This piece hangs an electric outboard on the narrow stern of a small survey boat. Datum: the deck's top face and the upright motor tube's axis, on the hull's centreline. Two M6 hand knobs go down into the deck 58 and 111 mm ahead of the axis. The tube is 25 mm across, with a flat 11.5 mm ahead of its axis from 6 to 80 mm below the deck; the step at the flat's lower end must catch an edge, to set the motor's depth. Two M6 U-bolts hold the tube, legs 31 mm apart, 20 and 68 mm below the deck. The hull begins 30 mm ahead of the axis, and its deck's top edge is rounded to 3.6 mm. Two 3 mm ribs will be welded into the inner corner, their inner faces 27 mm off centre, astride the hull. Thrust is 45 N at 308 mm below the deck; grounding gives 200 N at 400 mm. Salt water, 24 a year.

Grounding decides the thickness: 200 N × 0.4 m is 80 N m in the deck leg. Across a knob hole, a plate 62 mm wide and 7.94 mm thick has a modulus of 582 mm³, so it sees 137 MPa before the ribs help. At 6.35 mm it would be 215 MPa, above this alloy's yield of 193 MPa. Welding softens the plate beside the ribs to a yield of about 90 MPa, though, so a full grounding can leave the deck leg slightly bent where they end, just past the first knob. It won't fold: even soft right across, 62 × 7.94² / 4 × 90 MPa carries 88 N m, where 6.35 mm would carry 56 N m. After a hard grounding, check that the leg is straight, and replace a bent bracket.

I use 5052-H32 because it bends, welds and stands salt water. The blank is laser-cut and bent once, with an inside radius of 14 mm so that thick plate doesn't crack, then powder coated after welding. The upper two U-bolt holes are drilled after bending: their edges lie 2.7 mm from the bend, which would pull them oval.

The width leaves 1 mm outside each rib for its weld. The upright leg ends exactly 80 mm below the deck, where the tube's step bears on its edge. With the nuts on, it stays inside the 30 mm before the hull. The deck leg runs 27 mm past the second knob, which lengthens its hold when the motor is pushed aft. All six holes are 6.6 mm.

The model, in FreeCAD:

```python
"""Motor bracket. x points forward, and the tube's axis is at x = 12; z = 0 is the deck's top."""

import math

import FreeCAD as App
import Part
from FreeCAD import Vector

THICK = 7.94
PLATE_BEND = 14
CLEAR = {3: 3.4, 4: 4.5, 5: 5.5, 6: 6.6, 8: 9}  # clearance holes
STERN_KNOB_X = (70, 123)
TUBE_X = 12
TUBE_D = 25
TUBE_FLAT = 1
BRACKET_X = TUBE_X + TUBE_D / 2 - TUBE_FLAT
BRACKET_WIDTH = 62
BRACKET_TIP = 150
BRACKET_DROP = 80
U_BOLT_Z, U_BOLT_SPAN = (-20, -68), TUBE_D + 6
SIDES = (-1, 1)  # starboard, port


def folded(y):
    """The section of the bent sheet, at y."""
    bend_x, bend_z = BRACKET_X + THICK + PLATE_BEND, -PLATE_BEND

    def bend(radius):
        """The points at the start, middle and end of a bend, from the top down."""
        c = radius * math.cos(math.radians(45))
        return [
            Vector(bend_x, y, bend_z + radius),
            Vector(bend_x - c, y, bend_z + c),
            Vector(bend_x - radius, y, bend_z),
        ]

    outer = bend(PLATE_BEND + THICK)
    inner = bend(PLATE_BEND)
    tip_top = Vector(BRACKET_TIP, y, THICK)
    tip_bottom = Vector(BRACKET_TIP, y, 0)
    end_back = Vector(BRACKET_X, y, -BRACKET_DROP)
    end_front = Vector(BRACKET_X + THICK, y, -BRACKET_DROP)
    curves = [
        Part.LineSegment(tip_top, outer[0]),
        Part.Arc(*outer),
        Part.LineSegment(outer[2], end_back),
        Part.LineSegment(end_back, end_front),
        Part.LineSegment(end_front, inner[2]),
        Part.Arc(*reversed(inner)),
        Part.LineSegment(inner[0], tip_bottom),
        Part.LineSegment(tip_bottom, tip_top),
    ]
    return Part.Face(Part.Wire([c.toShape() for c in curves]))


U_BOLT_HOLES = [(s * U_BOLT_SPAN / 2, z) for z in U_BOLT_Z for s in SIDES]

half = BRACKET_WIDTH / 2
p = folded(-half).extrude(Vector(0, BRACKET_WIDTH, 0))

# the short edges at the tip and at the lower end
tip = [e for e in p.Edges if abs(e.CenterOfMass.x - BRACKET_TIP) < 0.01 and abs(e.Length - THICK) < 0.01]
p = p.makeFillet(8, tip)
end = [e for e in p.Edges if abs(e.CenterOfMass.z + BRACKET_DROP) < 0.01 and abs(e.Length - THICK) < 0.01]
p = p.makeFillet(3, end)

holes = [Part.makeCylinder(CLEAR[6] / 2, THICK + 2, Vector(x, 0, -1)) for x in STERN_KNOB_X]
holes += [
    Part.makeCylinder(CLEAR[6] / 2, THICK + 2, Vector(BRACKET_X - 1, y, z), Vector(1, 0, 0))
    for y, z in U_BOLT_HOLES
]

result = p.cut(holes)
Part.show(result)
```
